Behind a robot's forearm, a wall parts an oil-filled gear case from a dry room with three motors. Positions are (across, up) in mm from the forearm's axis; across counts to the left, looking from the motors to the gears.

- It is clamped between two castings, both 180 wide and from −74 to 108 high. Flange sealant closes the joints. Four M10 screws pass at (±77, 94) and (±79, −49); 6 mm dowels at (−60, −50) and (60, −62).
- Motors: 60 mm square, 1.6 kg, 49.96 mm pilots with O-rings, four M4 screws on a 70 mm circle. They sit at (0, 72) and (±39.5, 6.3), their flanges 14 mm behind the gear case's face. Each must shift about 0.1 mm to set its gear's play.
- Shaft bearings, flush with the gear side and free to slide: 24 × 6 at (0, 0), and 28 × 8 at (41.2, 54.3) with a spring behind it.
- A lid over the motor room lies across the wall's top edge and needs two M5 screws there, at −56 and 62 across, 7 mm from the gear side.
- 300 a year.

The flange distance makes this a flat plate 14 mm thick, and everything on it is a bore whose position matters. I mill it from 6061 plate; a casting would need all the same machining.

The two bearing seats are bored in one set-up from the gear side, and the three motor seats in the other. The motor bores are 50.16 mm, so each pilot can move 0.1 mm any way while its gear is set, and its O-ring still seals. The M4 threads are blind, so no oil follows the screws.

Both bearing seats are 0.01 mm over size and 1.5 mm deeper than their bearings. The outer rings can slide, and the wave spring fits behind the larger one. Between the centre bearing and the side motors 2.9 mm of wall is left. The tightest place is 1.8 mm, between the larger bearing and a screw of the top motor.

The dowel holes are reamed right through, so one pair of long pins lines up both castings with the plate. Two M5 threads in the top edge take the lid.

The model, in CadQuery:

```python
"""Motor plate. The link's X runs forward along the forearm's axis, Y to the left (across) and Z up. The motor side is at X = 72, the gear side at X = 86."""

import math
import cadquery as cq

LEAD = -0.5
TIGHT, SLIP = 0.01, 0.02  # what a sliding bearing's seat is over size, on the diameter; and a pilot's clearance, on the radius
PITCH = {4: 0.7, 5: 0.8}
CLEARANCE = {10: 11}
THICK = 4.76
SQUEEZED = 0.8
DOWEL = 6
SMALL = {"flange": 7, "pilot": 50, "circle": 70, "screw": 4}
MOTOR_FLOAT = 0.1  # a wrist motor shifts so far in its bore, to set its pinion's play to 0.01
BEARINGS = {"6901": (12, 24, 6), "6001": (12, 28, 8)}
# Gears: module, teeth
ROLL_WHEEL, LAY_PINION, LAY_WHEEL, ROLL_PINION = (1.25, 96), (1.25, 13), (0.8, 98), (0.8, 14)
SHAFT_WHEEL = (1, 53)
SHAFT_PINION = (1, 27)
ELBOW_HALF = 90
ELBOW_TOP = 108
ELBOW_BOTTOM = -74
ELBOW_FRONT = 72
CASE_REAR = 86
ROLL_MOTOR_Z = 72
SHAFT_MOTOR_ANGLES = (171, 9)
END_FLOAT = 1.5
CASE_DOWELS = [(-60, -50), (60, -62)]


def polar(radius, angle):
    return radius * math.cos(math.radians(angle)), radius * math.sin(math.radians(angle))


def ring(diameter, count, first=0.0):
    return [polar(diameter / 2, first + 360 * k / count) for k in range(count)]


def centres(wheel, pinion):
    module, teeth = wheel
    return module * (teeth + pinion[1]) / 2


def thread_depth(size, length, grip):
    return math.ceil(length - grip + 1.5 * PITCH[size])


LAY_REACH, LAY_SPAN = centres(ROLL_WHEEL, LAY_PINION), centres(LAY_WHEEL, ROLL_PINION)
LAY_ANGLE = math.degrees(math.asin((LAY_REACH ** 2 + ROLL_MOTOR_Z ** 2 - LAY_SPAN ** 2) / (2 * LAY_REACH * ROLL_MOTOR_Z)))
LAY_AT = polar(LAY_REACH, LAY_ANGLE)
WRIST_MOTORS_AT = [(0, ROLL_MOTOR_Z), *(polar(centres(SHAFT_WHEEL, SHAFT_PINION), a) for a in SHAFT_MOTOR_ANGLES)]
MOTOR_SCREWS = [(y + dy, z + dz) for y, z in WRIST_MOTORS_AT for dy, dz in ring(SMALL["circle"], 4, 45)]
MOTOR_SCREW = SMALL["screw"]
MOTOR_THREAD = thread_depth(MOTOR_SCREW, 14, SMALL["flange"])
CASE_SCREWS = [(77, 94), (-77, 94), (-79, -49), (79, -49)]
LID_SCREWS = [(79, -56), (79, 62)]
LID_SCREW = 5
LID_THREAD = thread_depth(LID_SCREW, 16, SQUEEZED + THICK)

PLATE_THICK = CASE_REAR - ELBOW_FRONT

front = cq.Workplane("YZ", origin=(ELBOW_FRONT, 0, 0))
rear = cq.Workplane("YZ", origin=(CASE_REAR, 0, 0))
top = cq.Workplane("XY", origin=(0, 0, ELBOW_TOP))

wall = cq.Workplane("XY", origin=(ELBOW_FRONT, -ELBOW_HALF, ELBOW_BOTTOM)).box(
    PLATE_THICK, 2 * ELBOW_HALF, ELBOW_TOP - ELBOW_BOTTOM, centered=False
)

# H7 bores in which the outer rings slide, with room behind them
for bearing, spot in (("6901", (0, 0)), ("6001", LAY_AT)):
    _, outer, width = BEARINGS[bearing]
    wall = (
        wall.copyWorkplane(rear)
        .pushPoints([spot])
        .circle((outer + TIGHT) / 2)
        .cutBlind(-(width + END_FLOAT))
    )
wall = wall.faces(">X").edges("%CIRCLE").chamfer(-LEAD)

# The motors' pilot bores, with a lead-in
wall = (
    wall.copyWorkplane(front)
    .pushPoints(WRIST_MOTORS_AT)
    .circle(SMALL["pilot"] / 2 + MOTOR_FLOAT - SLIP)
    .cutBlind(PLATE_THICK)
)
wall = wall.faces("<X").edges("%CIRCLE").chamfer(-LEAD)

wall = wall.edges("|X and (<Y or >Y)").fillet(4)

# Under a blind thread the drill goes on a little
wall = (
    wall.copyWorkplane(front)
    .pushPoints(MOTOR_SCREWS)
    .circle((MOTOR_SCREW - PITCH[MOTOR_SCREW]) / 2)
    .cutBlind(MOTOR_THREAD + 3 * PITCH[MOTOR_SCREW])
    .copyWorkplane(front)
    .pushPoints(MOTOR_SCREWS)
    .circle(MOTOR_SCREW / 2)
    .cutBlind(MOTOR_THREAD)
)
wall = (
    wall.copyWorkplane(top)
    .pushPoints(LID_SCREWS)
    .circle((LID_SCREW - PITCH[LID_SCREW]) / 2)
    .cutBlind(-(LID_THREAD + 3 * PITCH[LID_SCREW]))
    .copyWorkplane(top)
    .pushPoints(LID_SCREWS)
    .circle(LID_SCREW / 2)
    .cutBlind(-LID_THREAD)
)

# The case's screws and dowels pass through
wall = (
    wall.copyWorkplane(front)
    .pushPoints(CASE_SCREWS)
    .circle(CLEARANCE[10] / 2)
    .cutBlind(PLATE_THICK)
    .copyWorkplane(front)
    .pushPoints(CASE_DOWELS)
    .circle(DOWEL / 2)
    .cutBlind(PLATE_THICK)
)

result = wall
```
